- Holds four contact pins of a motor's power socket in line while they are soldered to a circuit board and while hot compound is moulded round everything.
- Pins: 1 mm round wire, bent 90° at 1.5 mm radius on the axis, side by side at 3.3 mm pitch.
- Datum: the corner where a pin's two axes cross. The board's near face is 5.0 mm along the tails, and the tails go on through 1.2 mm holes in it.
- Along the contact legs, the compound's outer surface is 3.2 mm above the datum. The carrier must stay covered.
- Below the tails, an earthed metal post comes up to 2.5 mm from their axes.
- Neighbouring pins differ by mains-level voltage (200 V class).
- Soldering reaches about 260 °C.
- Needed: 60,000 a year.

Four loose bent pins would tilt in their 1.2 mm holes, so they are moulded into one block before they meet the board. Glass-filled PPS stays solid at soldering heat, which PBT would not.

The block is 12.5 mm wide, 6.1 mm long and 2.8 mm high. Its end face lies 5.0 mm from the contact legs, flat on the board, and so squares all four pins at once. Its top is 1.7 mm above the tails' axes, which just encloses the bends and leaves 1.5 mm of compound above. Below, it reaches 1.1 mm, clear of the post.

Between two pins there is 2.3 mm of plastic, and 0.8 mm outside the last ones.

The gate is in the middle of the front face, between the inner pins, so the melt doesn't strike a pin head-on. What is left of the gate ends up buried in the compound.

The model, in FreeCAD:

```python
"""Pin carrier. Moulded round the bends of the four power pins, it holds them at their pitch and stands on the connection board."""

import FreeCAD as App
import Part
from FreeCAD import Vector

SHEET, SHEETS = 0.35, 120  # of stator and rotor alike
STACK = SHEET * SHEETS
STACK_FRONT = -25.8
STACK_REAR = STACK_FRONT - STACK
OUTER_WALL_H = 6.2
BOARD_T = 1.6
RING_BOARD_Z = STACK_REAR - OUTER_WALL_H - BOARD_T
TAIL = 1  # of pins and leads, beyond the board
POWER_Z = -69
POWER_TOP = 34.3
POWER_PITCH, POWER_PIN_D, POWER_PIN_OUT = 3.3, 1, 5
POWER_PIN_Y = 30.8
POWER_PIN_BEND = 1.5
CARRIER_W, CARRIER_WALL, CARRIER_TOP = 12.5, 1.1, 1.7  # the last two from the pins' axes
POWER_PINS = [(1.5 - k) * POWER_PITCH for k in range(4)]  # earth, U, V, W, from the receptacle's middle
POWER_PIN_RISE, POWER_PIN_RUN = POWER_TOP + POWER_PIN_OUT - POWER_PIN_Y, POWER_Z - RING_BOARD_Z + TAIL


def make_power_pin():
    """The contact stands along +z, the solder tail runs along +y."""
    r = POWER_PIN_D / 2
    contact = Part.makeCylinder(r, POWER_PIN_RISE - POWER_PIN_BEND, Vector(0, 0, POWER_PIN_BEND))
    tail = Part.makeCylinder(r, POWER_PIN_RUN - POWER_PIN_BEND, Vector(0, POWER_PIN_BEND, 0), Vector(0, 1, 0))
    section = Part.Face(Part.Wire(Part.makeCircle(r, Vector(0, 0, POWER_PIN_BEND))))
    bend = section.revolve(Vector(0, POWER_PIN_BEND, POWER_PIN_BEND), Vector(1, 0, 0), 90)
    return contact.fuse([bend, tail])


def carrier_block():
    return Part.makeBox(
        CARRIER_W,
        CARRIER_WALL + POWER_PIN_RUN - TAIL - BOARD_T,
        CARRIER_WALL + CARRIER_TOP,
        Vector(-CARRIER_W / 2, -CARRIER_WALL, -CARRIER_WALL),
    )


block, pin = carrier_block(), make_power_pin()
carrier = block.cut([pin.translated(Vector(x, 0, 0)) for x in POWER_PINS])

result = carrier
Part.show(result)
```
